- Holds a 200 W servo motor inside a robot's forearm and lets its belt be tightened.
- Datum: motor shaft at mid-travel; x along the belt, z across.
- Motor: 60 mm square flange with clearance holes for four M5 on a 70 circle, at 45°; pilot 50 diameter, 3 high. It lies under the plate, with its shaft passing up through.
- Housing: two ledges with M5 threads, 12 deep, at (±24, ±38.5); the room is 93 wide.
- A second motor's plate begins 55 away along x.
- Travel needed: 3 mm each way.
- Belt: 415 between centres; 0.64 N m on a pulley of 22 mm pitch radius.
- 200 a year.

The belt pulls with only 0.64 ÷ 0.022 = 29 N plus its pretension, so a flat plate is ample. Mild steel of 4.76 mm, laser cut, is chosen for its threads: the motor's screws come through its own flange, and the plate gives each M5 nearly six turns.

The plate is 70 × 92. Across the belt it has 0.5 to the housing on each side, so it slides without turning far. Along the belt it leaves 20 to the next plate, enough for both to move.

Four slots, 5.5 wide, let it shift 3 mm each way on the ledges. A washer under each head bridges the slot. The 50.4 hole centres the motor's pilot, and at 3 high the pilot stays within the plate. Zinc plating is used because paint would creep under the clamped faces.

CAD program (FreeCAD, mm):

```python
"""Twist motor plate, drawn flat in the forearm's place: the motor's shaft stands at x = 875, y = 0.
y runs across the belt (the brief's z); z = 0 is the face on the ledges and the motor, and z points up, away from the motor."""

import math
import FreeCAD as App
import Part
from FreeCAD import Vector

FOREARM_LENGTH = 1290  # along the forearm from the origin to the wrist centre, where the belt's other pulley turns
CLEARANCE = {5: 5.5}


def polar(radius, angle, centre=(0, 0)):
    return centre[0] + radius * math.cos(math.radians(angle)), centre[1] + radius * math.sin(math.radians(angle))


def ring(radius, count, first=0, centre=(0, 0)):
    return [polar(radius, first + 360 * k / count, centre) for k in range(count)]


def grid(us, vs):
    return [(u, v) for u in us for v in vs]


def rod(d, start, end, spot=(0, 0)):
    return Part.makeCylinder(d / 2, end - start, Vector(*spot, start))


SERVO_PILOT, SERVO_CIRCLE, SERVO_SCREW = 50, 70, 5
BELT_PITCH = 5
TWIST_BELT = (28, 20, 190)  # driver, driven, teeth


def pitch_radius(teeth):
    return teeth * BELT_PITCH / (2 * math.pi)


def belt_span(driver, driven, teeth):
    """The distance between the pulleys."""
    r1, r2, centres = pitch_radius(driver), pitch_radius(driven), teeth * BELT_PITCH / 2
    for _ in range(20):
        slant = math.asin((r1 - r2) / centres)
        run = (teeth * BELT_PITCH - r1 * (math.pi + 2 * slant) - r2 * (math.pi - 2 * slant)) / 2
        centres = math.hypot(run, r1 - r2)
    return centres


OPENING_HALF = 46
PLATE_SCREW_Z = 38.5
TWIST_MOTOR = (FOREARM_LENGTH - belt_span(*TWIST_BELT), 0)
TWIST_PLATE_HOLES = grid((TWIST_MOTOR[0] - 24, TWIST_MOTOR[0] + 24), (-PLATE_SCREW_Z, PLATE_SCREW_Z))
THICK = 4.76


def slotted(spot, d, travel=3):
    """A slot along which a motor is drawn back to tension its belt."""
    u, v = spot
    r = d / 2
    u0, u1 = u - travel, u + travel
    edges = [
        Part.LineSegment(Vector(u0, v - r, 0), Vector(u1, v - r, 0)).toShape(),
        Part.Arc(Vector(u1, v - r, 0), Vector(u1 + r, v, 0), Vector(u1, v + r, 0)).toShape(),
        Part.LineSegment(Vector(u1, v + r, 0), Vector(u0, v + r, 0)).toShape(),
        Part.Arc(Vector(u0, v + r, 0), Vector(u0 - r, v, 0), Vector(u0, v - r, 0)).toShape(),
    ]
    return Part.Face(Part.Wire(edges)).extrude(Vector(0, 0, THICK))


plate = Part.makeBox(70, 2 * OPENING_HALF, THICK, Vector(TWIST_MOTOR[0] - 35, -OPENING_HALF, 0))
plate = plate.makeFillet(7, [e for e in plate.Edges if e.BoundBox.ZLength > THICK / 2])

windows = [rod(SERVO_PILOT + 0.4, 0, THICK, TWIST_MOTOR)]
windows += [slotted(spot, CLEARANCE[5]) for spot in TWIST_PLATE_HOLES]
# motor screws
taps = [rod(SERVO_SCREW, 0, THICK, spot) for spot in ring(SERVO_CIRCLE / 2, 4, 45, TWIST_MOTOR)]

result = plate.cut(windows + taps)
Part.show(result)
```
